- Service cover on the flat outer wall of a drone's hub. Behind it an arm's power plug is joined by hand.
- Datum: midway between two M3 threads in the wall, which are 186 mm apart on the wall's centreline.
- The opening is 64 x 29 mm with 10 mm corners, its centre 49 mm from the datum toward one thread.
- The wall is 53 mm high and runs on for 125 mm from the datum on the opening's side, and further on the other.
- When the aircraft is folded, an arm lies along the wall, 5.5 mm from its face.
- Sun, rain to IP43, and frequent removal; no structural load.
- 400 a year.

The folded arm sets the height: the cover stands 4 mm off the wall, which leaves 1.5 mm to the arm. At 208 x 41 mm it takes in both screws and overlaps the opening by 6 mm above and below.

ASA stands sun and rain without paint, and 400 a year carry a simple two-part mould. All features therefore face along the opening direction. The rim has a slight draft over its first millimetre, then slopes in at 45 degrees, and the ends are pointed.

The screw seats are sunk to a 2 mm floor, so an M3 button head stays below the 4 mm face and can't touch the arm. Eleven slots and a panel are recessed to the same floor. None of them goes through, so they let in no rain. With straight walls they and the screw seats would shrink onto the mould's raised parts and grip them. So the walls of the slots, the panel and the screw seats have 1 degree of draft, widening outward, which is 0.035 mm a side over their 2 mm depth.

The part in build123d (millimetres):

```python
"""Closeout."""

import math
from functools import cache
from build123d import *

CLEAR = {2.5: 2.9, 3: 3.4, 4: 4.5, 5: 5.5}
CLOSEOUT_L = 208
CLOSEOUT_H = 41
CLOSEOUT_SCREW = 93
Z = Vector(0, 0, 1)
LOW = (Align.CENTER, Align.CENTER, Align.MIN)
CUT = Mode.SUBTRACT


def corners(x, y):
    return sorted({(i * x, j * y) for i in (-1, 1) for j in (-1, 1)})


def level(spots, z):
    return [(x, y, z) for x, y in spots]


def outline(points, mode=Mode.ADD):
    """A polygon in the open sketch; a third number rounds that corner."""
    ends, arcs = [], []
    for before, point, after in zip(points[-1:] + points, points, points[1:] + points[:1]):
        corner, radius = Vector(*point[:2]), point[2] if len(point) > 2 else 0
        a, b = (Vector(*before[:2]) - corner).normalized(), (Vector(*after[:2]) - corner).normalized()
        half = math.acos(a.dot(b)) / 2
        ends.append((corner + a * (radius / math.tan(half)), corner + b * (radius / math.tan(half))))
        if radius:
            arcs.append(Edge.make_three_point_arc(ends[-1][0], corner + (a + b).normalized() * (radius / math.sin(half) - radius), ends[-1][1]))
    lines = [Edge.make_line(p[1], q[0]) for p, q in zip(ends, ends[1:] + ends[:1]) if (p[1] - q[0]).length > 1e-6]
    face = Face(Wire(lines + arcs))
    add(face if face.normal_at().Z > 0 else -face, mode=mode)


def discs(spots, d, mode=CUT):
    with Locations(*spots):
        Circle(d / 2, mode=mode)


def holes(spots, along, d, depth):
    with Locations(*[Plane(spot, z_dir=along) for spot in spots]):
        Cylinder(d / 2, depth, align=LOW, mode=CUT)


@cache
def make_closeout():
    """The raised service cover of a side wall, with blind slots and a blind panel in its face."""
    def hexagon(inset):
        x, y = CLOSEOUT_L / 2 - inset, CLOSEOUT_H / 2 - inset
        return [(-x, 0), (15 - x, -y), (x - 15, -y), (x, 0), (x - 15, y), (15 - x, y)]

    with BuildPart() as piece:
        for z, inset in ((0, 0), (1, 0.03), (4, 3)):
            with BuildSketch(Plane.XY.offset(z)):
                outline(hexagon(inset))
        loft(ruled=True)
        with BuildSketch(Plane.XY.offset(2)):
            with Locations((-50, 0)), GridLocations(6, 0, 11, 1):
                SlotOverall(24, 3, rotation=90)
            with Locations((40, 0)):
                RectangleRounded(86, 26, 3)
            discs(corners(CLOSEOUT_SCREW, 0), 6.5, Mode.ADD)
        extrude(amount=5, taper=-1, mode=CUT)  # widens outward, to leave the mould
        holes(level(corners(CLOSEOUT_SCREW, 0), 0), Z, CLEAR[3], 5)
    return piece.part


result = make_closeout()
```
